A camera head must turn 355 degrees and then meet a firm stop, both ways. This loose part goes between the turning hub and the fixed deck to make that possible. Datum: pan axis, deck's top at z 0, rear at 90 degrees; mm.
- Deck: a collar of radius 12.75 stands up to z 7.3. Two bosses, 4.8 across and 4.1 high, stand at radius 16.8, at 22.75 and 157.25 degrees.
- Hub: its flat underside turns at z 7.3. A lug 12 degrees wide hangs from it down to z 4.4, between radii 14.4 and 17.7. With the head facing forward the lug is at 270 degrees.
- Load: a hand twists the head against its stop with 1.5 N m.
- The part must stay in place on a wall or ceiling.
- 100,000 a year, indoors.

With a fixed stop, 355 degrees would leave lug and stop only 5 degrees of width together. So the stop moves: the ring carries a tab 12 degrees wide at the rear, and gives way by 9.5 degrees to each side. That makes 180 - 12 + 9.5 = 177.5 degrees each way.

A low foot, 3.9 mm high, passes under the hub's lug and ends in a round hollow at each side. At the end of the float a hollow closes on a deck boss, which spreads the load over its curve. The twist gives 1500 / 16.8 = 89 N there.

A thin band round the collar guides the ring with 0.2 mm of play. It rises to 0.3 mm below the hub, so the hub keeps the ring down all round in any position.

Acetal slides well on the ABS deck. On the acetal hub it slides less well, but there only the ring's own weight presses. The foot is cored out on both sides of the tab, to walls of 1.2 to 1.8 mm. The tab and the web under it stay solid, 3 to 4 mm thick, and freeze last. So the mould's gate must go on the foot's outside, right behind the tab, to feed them while they shrink; elsewhere it would leave sinks or voids there.

The model, in CadQuery:

```python
"""Stop ring. Here the deck's top lies at z 54.7, not at 0."""

import cadquery as cq
from math import atan2, cos, degrees, hypot, radians, sin, tan

SIDES = (1, -1)
DRAFT = 0.7  # ribs, bosses and bores
PAN = 177.5  # to each side
CAN_OFFSET = 6.5
LUG_PITCH = 31
LUG_BOSS = 4.8
LUGS = [(s * LUG_PITCH / 2, CAN_OFFSET) for s in SIDES]
DECK_Z = 52.7
DECK_T = 2
JOURNAL_R = 11.2
JOURNAL_PLAY = 0.15
THRUST_Z = 62
COLLAR_WALL, BAND_WALL, STOP_PLAY = 1.4, 1.15, 0.2
STOP_R, STOP_RING_H, STOP_GAP = 17.9, 3.9, 0.3
STOP_ARC = 12  # of the hub's lug, and of the ring's tab
STOP_FLOAT = STOP_ARC - (180 - PAN)  # the ring gives way so far to each side, until it meets one of the deck's bosses


def turned(points):
    """An outline of (radius, height) revolved about the z axis."""
    return cq.Workplane("XZ").polyline(points).close().revolve(360, (0, 0, 0), (0, 1, 0))


def peg(at, d, length, draft=DRAFT):
    """A round boss or hole of diameter d at its tip, which widens upwards."""
    return cq.Workplane(obj=cq.Solid.makeCone(d / 2, d / 2 + length * tan(radians(draft)), length, cq.Vector(*at), cq.Vector(0, 0, 1)))


def polar(r, angle):
    return r * cos(radians(angle)), r * sin(radians(angle))


def sector(inner, outer, middle, arc, z, height):
    """A piece of a ring with radial flanks, which tapers from z on."""
    wires = []
    for level, t in ((z, 0), (z + height, abs(height) * tan(radians(DRAFT)))):
        near, far, half = inner + t, outer - t, arc / 2 - degrees(t / inner)
        wires.append(
            cq.Workplane("XY", origin=(0, 0, level))
            .moveTo(*polar(far, middle - half))
            .threePointArc(polar(far, middle), polar(far, middle + half))
            .lineTo(*polar(near, middle + half))
            .threePointArc(polar(near, middle), polar(near, middle - half))
            .close()
            .val()
        )
    return cq.Workplane(obj=cq.Solid.makeLoft(wires, True))


DECK_TOP, COLLAR_BORE = DECK_Z + DECK_T, JOURNAL_R + JOURNAL_PLAY
STOP_BORE = COLLAR_BORE + COLLAR_WALL + STOP_PLAY


def make_stop_ring():
    """Floats on the deck's collar, shut in from above by the hub: the hub's lug takes it along by the tab, so that stout stops leave 355 degrees"""
    lug_r, lug_angle = hypot(*LUGS[0]), degrees(atan2(CAN_OFFSET, LUG_PITCH / 2))
    reach, band, top = 90 - lug_angle - STOP_FLOAT, STOP_BORE + BAND_WALL, DECK_TOP + STOP_RING_H
    ring = sector(band - 0.4, STOP_R, 90, 2 * (reach - 4), DECK_TOP, STOP_RING_H)
    for s in SIDES:
        ring = ring.cut(peg((*polar(lug_r, 90 + s * reach), DECK_TOP), LUG_BOSS + 0.12, STOP_RING_H))
        ring = ring.cut(sector(band + 0.1, STOP_R - 1.2, 90 + s * 25, 36, top, -STOP_RING_H))
    ring = ring.union(turned([(STOP_BORE, DECK_TOP), (band + 0.05, DECK_TOP), (band - 0.02, THRUST_Z - STOP_GAP), (STOP_BORE + 0.07, THRUST_Z - STOP_GAP)]))
    return ring.union(sector(band - 0.4, STOP_R - 0.2, 90, STOP_ARC, top, THRUST_Z - STOP_GAP - top))


result = make_stop_ring()
```
